- Outermost part on each end of a ball screw slider: keeps dust out of the nut and the ball guides.
- Datum: back face x = 0, machine plate z = 0, centreline y = 0.
- A 0.8 mm steel core lies flush in the back, 0.8 inside the outline, with a 16 mm bore. M2.5 screws with 5 mm heads clamp the core at (±12, 20).
- Screw: 12 across, axis at z = 20, right-hand groove of 10 lead for 2.381 balls on a 12.5 circle. The groove crosses the +y side at x = 6.3.
- Rail: channel 38.6 wide, floor at z = 5 rising at 30° from y = ±9. Its grooves, about 3.2 high, lie at y = ±19.15, z = 15.
- Cover edges at z = 34.5. Rubber stops land at (±14.6, 14.5).
- At most 10 long, as length costs travel. Oil and grease; 3,000 a year.

A round lip would seal the screw's crest and leave the ball groove as an open channel. This lip has the screw's own section: an 11.4 bore that presses on the crest by 0.3, and a tooth that fills the groove with 0.15 of squeeze. The seal therefore has to be screwed on along the shaft.

It is NBR, which stands oil, pressed onto the steel core in a mould whose middle pin carries the groove and forms the tooth. A flange 2.8 thick fills the rail's section to within 0.6 of the side walls, 1.4 of the slopes and 1.7 of the floor, and two noses 3.6 high press into the rail's grooves.

The lip sits at the end of a hollow cone, 22 to 20 across and 8.1 long over all, so it can give and follow the screw. Openings of 6 mm let the screw heads clamp on steel; rubber under them would creep and loosen the joint.

The model, in FreeCAD:

```python
"""End seal."""

import FreeCAD as App
import Part
from FreeCAD import Vector
from math import asin, atan2, cos, hypot, pi, radians, sin, tan

SLOPE = 30
AXIS_Z = 20
GUIDE_Y, GUIDE_Z = 19.15, 15
LEAD = 10
TURNS = 1.5
BALL_CIRCLE_R = 6.25
SCREW_GROOVE, ARCH_R = 2.384, 1.3  # the screw's gothic arch: its width across the 45 degree contacts, and its flanks' radius; balls graded in 0.001 steps leave 0.003 of room at most, which is 0.009 of backlash
NUT_X = -10
BODY_L = 48
BODY_FLAT = 18.4
STACK_Y = 12
STACK_W, STACK_Z, STACK_SHOULDER, STACK_TOP, STACK_TOP_W, STACK_R = 37.4, 6.7, 26, 33, 20, 1.8
SEAL_LUG = 3.6
CAP_L = 10.4
PLATE_T = 0.8
PLATE_BORE = 16
CORE_INSET = 0.8
LUBE_T = 6
SEAL_T, SEAL_L, SEAL_BOSS, SEAL_TIP, SEAL_LIP, SEAL_HEAD_ROOM = 2.8, 8.1, 22, 20, 1.5, 6
LIP_BORE, TOOTH_SQUEEZE = 11.4, 0.15  # the lip presses on the screw's crest, and its tooth into the groove
PLATE_AT = BODY_L / 2 + CAP_L
LUBE_AT = PLATE_AT + PLATE_T
SEAL_AT = LUBE_AT + LUBE_T


def outline(points):
    """A face across x through corners (y, z, radius), each of them rounded."""
    corners = [Vector(0, y, z) for y, z, radius in points]
    arcs = []
    for i, corner in enumerate(corners):
        radius = points[i][2]
        back = (corners[i - 1] - corner).normalize()
        ahead = (corners[(i + 1) % len(corners)] - corner).normalize()
        half_angle = back.getAngle(ahead) / 2
        reach = radius / tan(half_angle)
        middle = (back + ahead).normalize() * (radius / sin(half_angle) - radius)
        arcs.append((corner + back * reach, corner + middle, corner + ahead * reach))
    edges = []
    for i, (start, middle, end) in enumerate(arcs):
        edges.append(Part.Arc(start, middle, end).toShape())
        edges.append(Part.LineSegment(end, arcs[(i + 1) % len(arcs)][0]).toShape())
    return Part.Face(Part.Wire(edges))


def both_sides(half):
    """The corners of a section that is symmetric about u = 0, from those of its right half."""
    return half + [(-p[0], *p[1:]) for p in reversed(half)]


def turned(profile):
    """A solid of revolution about z from corners (radius, z)."""
    points = [Vector(r, 0, z) for r, z in profile]
    face = Part.Face(Part.makePolygon(points + points[:1]))
    return face.revolve(Vector(0, 0, 0), Vector(0, 0, 1), 360)


def pair(y, z):
    return [(-y, z), (y, z)]


ARCH_OFFSET = (ARCH_R - SCREW_GROOVE / 2) * sin(pi / 4)  # each flank's centre lies so far beyond the ball's
ARCH_ROOT = asin(ARCH_OFFSET / ARCH_R)
HELIX_ANGLE = atan2(LEAD, 2 * pi * BALL_CIRCLE_R)


def flank_point(angle, way):
    """(radius, z) of the gothic arch in a plane through the axis, at angle from its root; way is 1 in the nut, -1 on the shaft."""
    across, radius = ARCH_R * sin(angle) - ARCH_OFFSET, BALL_CIRCLE_R + way * (ARCH_R * cos(angle) - ARCH_OFFSET)
    behind = across * sin(HELIX_ANGLE)
    return hypot(radius, behind), across * cos(HELIX_ANGLE) + LEAD * atan2(behind, radius) / (2 * pi)


def groove_turn(deeper=0):
    """One right-handed turn of the balls' track about z, from (BALL_CIRCLE_R, 0, 0) upward: the arches of shaft and nut together."""
    edges = []
    for way, side in ((-1, -1), (1, -1), (1, 1), (-1, 1)):
        flank = [flank_point(angle, way) for angle in (ARCH_ROOT, pi / 4, pi / 2 - ARCH_ROOT)]
        if way != side:
            flank.reverse()
        edges.append(Part.Arc(*[Vector(r - deeper, 0, side * z) for r, z in flank]).toShape())
    profile = Part.Wire(edges)
    helix = Part.Wire(Part.makeHelix(LEAD, LEAD, BALL_CIRCLE_R).Edges)
    return helix.makePipeShell([profile], True, True)


def along_x(x):
    """Lays a turned piece on the screw's axis: its z along x, its x along y."""
    return App.Placement(Vector(x, 0, AXIS_Z), App.Rotation(Vector(1, 1, 1), 120))


GROOVE_PHASE = NUT_X + TURNS * LEAD / 2  # x from the slider's middle at which the groove crosses +y


def stack_corners(inset=0):
    """The outline that cap, plate, lubrication unit and seal share."""
    side, top, low = STACK_W / 2 - inset, STACK_TOP_W / 2 - inset, STACK_Z + inset
    flat = BODY_FLAT / 2 - inset * tan(radians(SLOPE / 2))
    convex = max(STACK_R - inset, 0.8)
    return both_sides([(flat, low, convex), (side, low + (side - flat) * tan(radians(SLOPE)), convex), (side, STACK_SHOULDER - inset, convex),
                       (top, STACK_SHOULDER - inset, STACK_R + inset), (top, STACK_TOP - inset, convex)])


def lugs(width):
    """The two noses that reach into the rail's grooves."""
    noses = []
    r = width / 2
    for y, z in pair(GUIDE_Y - 0.5, GUIDE_Z):
        left, right = y - 0.5, y + 0.5
        noses.append(Part.Face(Part.Wire([
            Part.Arc(Vector(0, right, z - r), Vector(0, right + r, z), Vector(0, right, z + r)).toShape(),
            Part.LineSegment(Vector(0, right, z + r), Vector(0, left, z + r)).toShape(),
            Part.Arc(Vector(0, left, z + r), Vector(0, left - r, z), Vector(0, left, z - r)).toShape(),
            Part.LineSegment(Vector(0, left, z - r), Vector(0, right, z - r)).toShape(),
        ])))
    return noses


def seal_room():
    """The hollow behind the seal's lip, about z. The lip has the screw's own section: a tooth on it fills the ball groove."""
    lip = SEAL_L - SEAL_LIP / 2
    groove_at = (GROOVE_PHASE - SEAL_AT) % LEAD  # where the groove crosses +x, just before the lip
    place = App.Placement(Vector(0, 0, groove_at - LEAD / 2), App.Rotation(Vector(0, 0, 1), 180))
    tooth = groove_turn(TOOTH_SQUEEZE).transformed(place.toMatrix())
    tooth = tooth.common(Part.makeBox(SEAL_BOSS, SEAL_BOSS, SEAL_L - lip, Vector(-SEAL_BOSS / 2, -SEAL_BOSS / 2, lip)))
    room = turned([(0, 0), (PLATE_BORE / 2, 0), (PLATE_BORE / 2, PLATE_T), (PLATE_BORE / 2 - 0.6, SEAL_L - SEAL_LIP), (LIP_BORE / 2, lip), (LIP_BORE / 2, SEAL_L), (0, SEAL_L)])
    return room.cut(tooth)


room = seal_room().transformed(along_x(0).toMatrix())
boss = turned([(0, SEAL_T), (SEAL_BOSS / 2, SEAL_T), (SEAL_TIP / 2, SEAL_L), (0, SEAL_L)]).transformed(along_x(0).toMatrix())

seal = outline(stack_corners()).extrude(Vector(SEAL_T, 0, 0))
seal = seal.multiFuse([nose.extrude(Vector(SEAL_T, 0, 0)) for nose in lugs(SEAL_LUG)] + [boss]).removeSplitter()
seal = seal.cut(room)
seal = seal.cut(outline(stack_corners(CORE_INSET)).extrude(Vector(PLATE_T, 0, 0)))
for y, z in pair(STACK_Y, AXIS_Z):
    seal = seal.cut(Part.makeCylinder(SEAL_HEAD_ROOM / 2, SEAL_L, Vector(0, y, z), Vector(1, 0, 0)))

result = seal.removeSplitter()
Part.show(result)
```
